This foot must hold up a two-legged walking toy on its own for part of every crank turn. Datum: below the leg's crank pin at ground level, in the toy's middle plane; x toward the tail, y outward.

- The toy weighs up to 60 g. Its weight acts near the middle plane, from about 7 mm ahead of the crank pin to 2 mm behind it.
- The leg's shoulder rests on the foot 4 mm above the ground. Three prongs reach 3.9 mm below it, over a length of 8.3 mm centred at x -6.2, from y 15.3 to 20.5.
- The two gaps between the prongs are 4.6 mm apart and snap over 1.7 mm round bars, centred 2.8 mm below the shoulder.
- The left foot is a mirror image on an opposed crank pin, 8.8 mm away. The two must pass each other.
- Nothing beyond y 30.
- A child plugs it on with less than 40 N.

The leg stands at least 15.3 mm outside the line of the weight, so a foot under the leg alone would let the toy fall inward. I use a rail under the leg and two crossbars, at toe and heel, which reach 11.9 mm past the middle plane. The foot stretches from 18 mm ahead of the crank pin to 26.3 mm behind it.

A full plate would strike the other foot. Bars 6 mm wide and 2.3 mm high leave a gap to step through, and the 8.8 mm between the pins exceeds both sizes.

The piece is an ABS moulding, parted at the sole and hollowed from below to a top skin of 1.2 mm. Its slot lets the prongs slide with 0.04 mm of play. Two crush ribs, 0.5 mm wide, grip only the middle prong, which leaves the outer ones free to spring. Two 1.7 mm rungs cross the slot for the snap. I estimate the push at 35 N, still to be measured.

The model, in CadQuery:

```python
"""Right foot."""

import math
import cadquery as cq

STOUT_WALL = 1.2
RIB = 1.0
DRAFT = 1.0  # degrees, on walls
PRESS = 0.08  # interference of the middle prong between the two crush ribs
SLIP = 0.04
CRUSH_RIB = (0.5, 1.6)  # width, length; only the width is used here
FLOAT = 0.2  # end float
LEAD_IN = 0.3  # chamfers
LEG_Z = 15.3  # its inner rim
TAB_X = -6.2
TAB_Z = (LEG_Z, 20.5)
TAB_PRONG = 1.0
RUNG_D, RUNG_PITCH, RUNG_DROP, RUNG_CATCH = 1.7, 4.6, 2.8, 0.16  # its outer prongs snap under two rungs of the foot
FOOT_FRONT, FOOT_LENGTH, FOOT_WIDTH, FOOT_OUTSIDE = -18, 44.3, 33.6, 21.7
RAIL_WIDTH, RAIL_HEIGHT, RAIL_CORNER, GUSSET, GUSSET_LENGTH = 6.4, 4, 1.3, 1.8, (18, 8)
BAR_WIDTH, BAR_HEIGHT, BAR_CHAMFER = 6, 2.3, 1.1


def polar(radius, angle, about=(0, 0)):
    return about[0] + radius * math.cos(math.radians(angle)), about[1] + radius * math.sin(math.radians(angle))


def bearing(a, b):
    """The direction from a to b, in degrees."""
    return math.degrees(math.atan2(b[1] - a[1], b[0] - a[0]))


TAB_HALF = (RUNG_PITCH + RUNG_D) / 2 + TAB_PRONG
SLOT_HALF = TAB_HALF + RUNG_CATCH + FLOAT


def inset(corners, by):
    """The outline moved inward, as the inside of a wall."""
    moved = []
    for before, corner, after in zip(corners[-1:] + corners[:-1], corners, corners[1:] + corners[:1]):
        bend = (bearing(corner, after) - bearing(before, corner) + 180) % 360 - 180
        moved.append(polar(by / math.cos(math.radians(bend / 2)), bearing(before, corner) + bend / 2 + 90, corner))
    return moved


def prism(x0, y0, x1, y1, radius, height):
    """A rounded rectangle carried up from z = 0 and narrowing on the way by its draft."""
    by = height * math.tan(math.radians(DRAFT))
    base = cq.Sketch().rect(x1 - x0, y1 - y0).vertices().fillet(radius)
    top = cq.Sketch().rect(x1 - x0 - 2 * by, y1 - y0 - 2 * by).vertices().fillet(radius - by)
    return (
        cq.Workplane("XY", origin=((x0 + x1) / 2, (y0 + y1) / 2, 0))
        .placeSketch(base, top.moved(cq.Location(cq.Vector(0, 0, height))))
        .loft(ruled=True)
    )


def make_left_foot():
    front, rear, outside = FOOT_FRONT, FOOT_FRONT + FOOT_LENGTH, -FOOT_OUTSIDE
    inside, wide = outside + RAIL_WIDTH, outside + RAIL_WIDTH + GUSSET
    first, second = front + GUSSET_LENGTH[0], rear - GUSSET_LENGTH[1]
    corners = [(front, outside + RAIL_CORNER), (front + RAIL_CORNER, outside), (rear - RAIL_CORNER, outside), (rear, outside + RAIL_CORNER)]
    rail = [*corners, (rear, wide), (second + GUSSET, wide), (second, inside), (first + GUSSET, inside), (first, wide), (front, wide)]
    foot = (
        cq.Workplane("XY")
        .polyline(rail).close()
        .workplane(offset=RAIL_HEIGHT)
        .polyline(inset(rail, RAIL_HEIGHT * math.tan(math.radians(DRAFT)))).close()
        .loft(ruled=True)
        .faces(">Z").edges().chamfer(LEAD_IN)
    )

    for x in (front + LEAD_IN / 2, rear - BAR_WIDTH - LEAD_IN / 2):
        toe_bar = (
            prism(x, inside - RIB, x + BAR_WIDTH, outside + FOOT_WIDTH, RAIL_CORNER, BAR_HEIGHT)
            .faces(">Z").edges().chamfer(BAR_CHAMFER)
        )
        hollow = prism(x + 1.5, wide + STOUT_WALL, x + BAR_WIDTH - 1.5, outside + FOOT_WIDTH - 1.5, 0.5, BAR_HEIGHT - STOUT_WALL)
        foot = foot.union(toe_bar).cut(hollow)

    for x0, x1 in ((front + STOUT_WALL, TAB_X - SLOT_HALF - STOUT_WALL), (TAB_X + SLOT_HALF + STOUT_WALL, rear - STOUT_WALL)):
        foot = foot.cut(prism(x0, outside + STOUT_WALL, x1, inside - STOUT_WALL, 1, RAIL_HEIGHT - STOUT_WALL))

    # the slot, less two crush ribs that grip the middle prong and leave the outer ones free
    slot_y = -(TAB_Z[0] + TAB_Z[1]) / 2
    slot_length, slot_width = 2 * SLOT_HALF, TAB_Z[1] - TAB_Z[0] + SLIP
    crush_ribs = (
        cq.Workplane("XY")
        .pushPoints([(TAB_X, -TAB_Z[1]), (TAB_X, -TAB_Z[0])])
        .rect(CRUSH_RIB[0], PRESS)
        .extrude(RAIL_HEIGHT)
    )
    slot = (
        cq.Workplane("XY", origin=(TAB_X, slot_y, 0))
        .rect(slot_length, slot_width)
        .extrude(RAIL_HEIGHT)
        .cut(crush_ribs)
    )
    narrowing = 2 * STOUT_WALL * math.tan(math.radians(10))
    lead_in = (
        cq.Workplane("XY", origin=(TAB_X, slot_y, RAIL_HEIGHT))
        .rect(slot_length + LEAD_IN, slot_width + LEAD_IN)
        .workplane(offset=-STOUT_WALL)
        .rect(slot_length + LEAD_IN - narrowing, slot_width + LEAD_IN - narrowing)
        .loft(ruled=True)
    )
    foot = foot.cut(slot).cut(lead_in)

    rungs = (
        cq.Workplane("XZ", origin=(0, -(TAB_Z[0] - LEAD_IN), 0))
        .pushPoints([(x, RAIL_HEIGHT - RUNG_DROP) for x in (TAB_X - RUNG_PITCH / 2, TAB_X + RUNG_PITCH / 2)])
        .circle(RUNG_D / 2)
        .extrude(TAB_Z[1] - TAB_Z[0] + 2 * LEAD_IN)
    )
    return foot.union(rungs)


result = make_left_foot().mirror("XZ")
```
